A robot's battery is pushed up from below and plugs itself in. This part bridges the pack, keeps it from rattling and carries the plug. Datum: the centre of the pack, on the top face of the bottom plate.

- Pack: 110 (x) × 160 (y) mm, 3.8 kg, top at z = 127. The plate's opening holds its lower end.
- A foam pad on the pack, 50 × 100 × 6, is to be squeezed by 2 mm.
- The plug sits at y = 62. Its nose, 30 (x) × 10, passes down and floats 1.5 mm each way. Its flange has two 3.4 mm holes, 41 apart in x.
- The plate has M4 threads at x = 0, y = ±95.
- The robot may be laid on its front or back, when the pack weighs on this part along y.
- 2,000 a year.

A hat-shaped strip does all three jobs: two feet, two legs and a top. It is 1.5 mm DC01 sheet, 56 mm wide, laser-cut with four bends and zinc plated.

The inside is 162 mm long, so the pack slides up with 1 mm free at each end. The top's underside is at 127 + 6 - 2 = 131 mm, which squeezes the pad by its 2 mm.

The plug's opening is 33 × 13 mm, the nose plus 1.5 mm all round. M3 threads are cut straight into the sheet beside it; the 56 mm width leaves 6 mm of metal outside them. The feet have 4.5 mm clearance holes.

With the robot laid down, half of the pack's 37 N reaches the top and splits between two legs: 9.3 N × 131 mm / 21 mm³ = 58 MPa. Thicker sheet would add only weight.

The part in build123d (millimetres):

```python
"""Battery strap. Its x runs along the pack's y, and its y along the pack's -x."""

from build123d import *

PLATE_T = 8
BATTERY_L = 160
BATTERY_H = 135
PLUG_Y = 62
PLUG_L = 30
PLUG_W = 10
PLUG_HOLES = 41
BOX_T = 1.5
BOX_FOOT = 22
STRAP_W = 56
STRAP_Y = BATTERY_L / 2 + 1
STRAP_SCREWS = [(0, sy * (STRAP_Y + 14)) for sy in (1, -1)]
PAD_T = 6
PAD_SQUEEZE = 2
STRAP_H = BATTERY_H - PLATE_T + PAD_T - PAD_SQUEEZE
CLEAR = {3: 3.4, 4: 4.5, 5: 5.5, 6: 6.6, 8: 8.4, 12: 13}  # ISO 273 medium; fine from M8


def level(z):
    return Plane.XY.offset(z)


def holes(points, d, depth, plane=Plane.XY, mode=Mode.SUBTRACT):
    """Round holes from a plane along its normal."""
    with BuildSketch(plane) as circles:
        with Locations(*points):
            Circle(d / 2)
    extrude(circles.sketch, depth, dir=plane.z_dir, mode=mode)


def outline(points, plane=Plane.XY):
    with BuildSketch(plane) as shape:
        with BuildLine():
            Polyline(*points, close=True)
        make_face()
    return shape.sketch


def rounded(width, height, radius, plane, at=(0, 0)):
    with BuildSketch(plane) as shape:
        with Locations(at):
            RectangleRounded(width, height, radius)
    return shape.sketch


def folded(path, thickness, width):
    """A strip bent at a radius of one thickness; path is its right-hand face, as (x, z) corners."""
    points = [Vector(*point) for point in path]
    left = [(b - a).normalized().rotate(Axis.Z, 90) for a, b in zip(points, points[1:])]
    other = [p + (m + n) * (thickness / (1 + m.dot(n))) for p, m, n in zip(points, left[:1] + left, left + left[-1:])]
    with BuildSketch(Plane.XZ) as section:
        add(outline(points + other[::-1]))
        for k in range(1, len(points) - 1):
            up = left[k - 1].cross(left[k]).Z > 0
            for corner, outside in ((points[k], up), (other[k], not up)):
                fillet(section.vertices().sort_by_distance(corner)[0], thickness * (1 + outside))
    extrude(section.sketch, width / 2, both=True)


def hat(half, height, foot):
    return [(-half - foot, 0), (-half, 0), (-half, height), (half, height), (half, 0), (half + foot, 0)]


STRAP_PATH = hat(STRAP_Y, STRAP_H, BOX_FOOT)
PLUG_SCREWS = [(sx * PLUG_HOLES / 2, 0) for sx in (1, -1)]

with BuildPart() as strap:
    folded(STRAP_PATH, BOX_T, STRAP_W)
    holes([(y, x) for x, y in STRAP_SCREWS], CLEAR[4], BOX_T)
    extrude(rounded(PLUG_W + 3, PLUG_L + 3, 3, level(STRAP_H), (PLUG_Y, 0)), BOX_T, mode=Mode.SUBTRACT)
    holes([(PLUG_Y, x) for x, _ in PLUG_SCREWS], 3, BOX_T, level(STRAP_H))

result = strap.part
```
